A toothed disc is wanted for the outboard side of a small robot's track sprocket, two a robot and 400 a year. The track's pins are 9.1 mm apart when taut, their round knuckles have a 1.9 mm radius, and the disc's teeth enter windows 3 mm wide; 178 rpm must give 0.46 m/s. Taking the shaft's axis as datum, three M3 pillars at 12.5 mm radius join it to a matching inboard disc, and an M6 screw on the axis holds it to the shaft coupling. One disc may have to take the whole track pull of 23 N, and the two discs' teeth must line up at assembly.

Speed fixes the tooth count: 0.46 m/s at 178 rpm is 155 mm a turn, which is 17 pitches of 9.1 mm. The pins then lie at 24.76 mm radius. Taking off the 1.9 mm knuckle leaves 22.86 mm, so the root circle is 22.8 mm.

I cut the disc by laser from 2 mm aluminium 5052-H32, which leaves 0.5 mm on each side in the track's window. The teeth taper from 4.4 mm at the root to 1.8 mm at the tip, to enter and leave without catching. If one tooth takes all 23 N, 2 mm above its root, the stress is 46 / (2 x 4.4² / 6) = 7 MPa.

Three windows between the pillar holes save weight and leave a 3.8 mm rim under the teeth. A 2 mm hole at 18.5 mm radius takes a pin through both discs, so that their teeth line up before the pillars are tightened.

The model, in build123d:

```python
"""Outer disc."""

from build123d import *

M3_HOLE = 3.4
M6_HOLE = 6.4
SIDE_T = 2
TEETH, ROOT_R, TIP_R, TOOTH_ROOT_W, TOOTH_TIP_W = 17, 22.8, 27.2, 4.4, 1.8
DISC_WINDOW_R, DISC_WINDOW_FLAT, DISC_WINDOW_CORNER, INDEX_R, INDEX_D = 19, 10, 3, 18.5, 2
DISC_PILLAR_R = 12.5
COUPLING_D = 12
COUPLING_FLAT = 5
COUPLING_PLAY = 0.3


def holes(places, d):
    with Locations(*places):
        Circle(d / 2, mode=Mode.SUBTRACT)


def disc_window():
    with BuildSketch() as window:
        Circle(DISC_WINDOW_R)
        split(bisect_by=Plane.YZ.offset(-DISC_WINDOW_FLAT), keep=Keep.BOTTOM)
        fillet(window.vertices().filter_by_position(Axis.X, -DISC_WINDOW_FLAT - 0.1, 0), DISC_WINDOW_CORNER)
    return window.sketch


def disc_bore(driven):
    with BuildSketch() as bore:
        Circle((COUPLING_D + COUPLING_PLAY if driven else M6_HOLE) / 2)
        if driven:
            split(bisect_by=Plane.YZ.offset(COUPLING_FLAT + COUPLING_PLAY / 2), keep=Keep.BOTTOM)
    return bore.sketch


driven = False

window, bore = disc_window(), disc_bore(driven)
with BuildPart() as part:
    with BuildSketch():
        Circle(ROOT_R)
        with PolarLocations(0, TEETH):
            Polygon((ROOT_R - 0.3, -TOOTH_ROOT_W / 2), (TIP_R, -TOOTH_TIP_W / 2), (TIP_R, TOOTH_TIP_W / 2), (ROOT_R - 0.3, TOOTH_ROOT_W / 2), align=None)
        with PolarLocations(0, 3):
            add(window, mode=Mode.SUBTRACT)
        with PolarLocations(DISC_PILLAR_R, 3):
            Circle(M3_HOLE / 2, mode=Mode.SUBTRACT)
        holes([(INDEX_R, 0)], INDEX_D)  # lines up the teeth of the two discs
        add(bore, mode=Mode.SUBTRACT)
    extrude(amount=SIDE_T)

result = part.part
```
